- Hangs a swinging wheel carrier under a robot's floor plate. Two per robot, 120 a year.
- Datum: plate underside, middle of the fork; x across the robot, y forward.
- Plate: four M6 countersunk screws on 44 (x) × 20 (y) that reach 10.5 mm into the fork, and two pressed 6 mm dowels at x ±8 that stand 7.5 mm out. Their distance varies by ±0.07 mm.
- Pivot: along x, 64 mm below the plate; a 12 × 50 mm shoulder screw with an M10 thread 16 mm long.
- Carrier: 34 mm thick plus a 1 mm bush flange on each side. It swings ±5° freely, and within the fork its top stays 26 mm or more below the plate.
- Drive wheel: on the carrier's outer side, its middle 60 mm and its near face 37.5 mm from the fork's middle.
- Loads at the pivot: 240 N upward, 180 N fore and aft. The 180 N come from the wheel, so they also twist the fork by 10.8 N·m about the vertical.
- Wet floor, road dirt.

The fork has to hold one pivot parallel to the plate and let the carrier swing with little side play. I mill it from 6061-T6, which needs no paint against the wet.

The gap is 36.4 mm, which leaves 0.2 mm beside each bush flange. One cheek is 13 mm thick with a reamed 12 mm bore. The other is 16 mm and takes the whole M10 thread. It faces the wheel and clears it by 3.3 mm. The fork also fits the wrong way round, but then the screw's head would rub on the tyre. Bore cheek and gap add up to 49.4 mm, less than the 50 mm shoulder, so tightening the screw can't pinch the carrier.

The crown is 14 mm thick and clears the carrier by 12 mm. The M6 threads stand over the cheeks, where there is depth for them. The push of 180 N acts 60 mm outward, and the cheeks' middles are 50.9 mm apart, so the outer cheek takes 300 N and the inner one 120 N the other way. 300 N at 64 mm is 19.2 N·m, at most 960 N on one of that cheek's two screws, which stand 20 mm apart. An M6 screw carries several times that.

One dowel hole is round, 6.02 mm. The other is a 7 mm slot, so the scatter between the dowels can't jam the fork.

The part in CadQuery (millimetres):

```python
"""Rocker fork. Hangs under the floor plate, whose underside is at z = 100; z = 0 on the floor, y = 0 on the pivot, +x outward to the wheel."""

import cadquery as cq

FLOOR_Z = 100  # the front castor's height: it sets the floor plate's underside
PIVOT_Z = 36
PIVOT_BOSS = 14
PIVOT_D = 12
PIVOT_M = 10
PIVOT_THREAD = 16
BUSH_FLANGE_T = 1
CARRIER_T = 34
FORK_W, FORK_CROWN, FORK_CHEEK, FORK_PLAY = 32, 14, 13, 0.2  # FORK_CHEEK: the inner one; the outer is as thick as the pivot's thread is long
FORK_BOLTS, FORK_DOWELS = (44, 20), 16
DOWEL_SLIP, DOWEL_SLOT = 6.02, (7, 6.04)  # the fork slips over two ISO 2338 6 m6 dowels; the second hole is drawn out into a slot along their line
PITCH = {6: 1}

FORK_GAP = CARRIER_T / 2 + BUSH_FLANGE_T + FORK_PLAY  # from the middle to each cheek


def blind_hole(d, depth, core, deep):
    """A blind hole's tool, down from the origin: d wide to its depth, then the core drill's bore and point."""
    return (
        cq.Workplane("XZ")
        .polyline([(0, 0), (d / 2, 0), (d / 2, -depth), (core / 2, -depth), (core / 2, -deep), (0, -deep - 0.3 * core)])
        .close()
        .revolve(360, (0, 0, 0), (0, 1, 0))
    )


low, roof = PIVOT_Z - PIVOT_BOSS, FLOOR_Z - FORK_CROWN
inner, outer = -FORK_GAP - FORK_CHEEK, FORK_GAP + PIVOT_THREAD

fork = (
    cq.Workplane("XZ")
    .polyline([
        (inner, low), (inner, FLOOR_Z), (outer, FLOOR_Z), (outer, low),
        (FORK_GAP, low), (FORK_GAP, roof), (-FORK_GAP, roof), (-FORK_GAP, low),
    ])
    .close()
    .extrude(FORK_W / 2, both=True)
)
fork = fork.edges("|Y").edges(">>Z[1]").fillet(6.5)
fork = fork.edges("|Y").edges("<Z").chamfer(1)

# pivot and thread
fork = fork.cut(cq.Workplane("YZ", origin=(inner, 0, PIVOT_Z)).circle(PIVOT_D / 2).extrude(FORK_CHEEK))
fork = fork.cut(cq.Workplane("YZ", origin=(FORK_GAP, 0, PIVOT_Z)).circle(PIVOT_M / 2).extrude(PIVOT_THREAD))

# bolts
bolt = blind_hole(6, 12, 6 - PITCH[6], 12 + 2 * PITCH[6])
for sx in (-1, 1):
    for sy in (-1, 1):
        fork = fork.cut(bolt.translate((sx * FORK_BOLTS[0] / 2, sy * FORK_BOLTS[1] / 2, FLOOR_Z)))

# dowels
dowel_depth = 8
dowel = blind_hole(DOWEL_SLIP, dowel_depth, DOWEL_SLIP - 0.2, dowel_depth + 1)
for x in (-FORK_DOWELS / 2, FORK_DOWELS / 2):
    fork = fork.cut(dowel.translate((x, 0, FLOOR_Z)))
fork = fork.cut(cq.Workplane("XY", origin=(FORK_DOWELS / 2, 0, FLOOR_Z)).slot2D(*DOWEL_SLOT).extrude(-dowel_depth))

result = fork
```
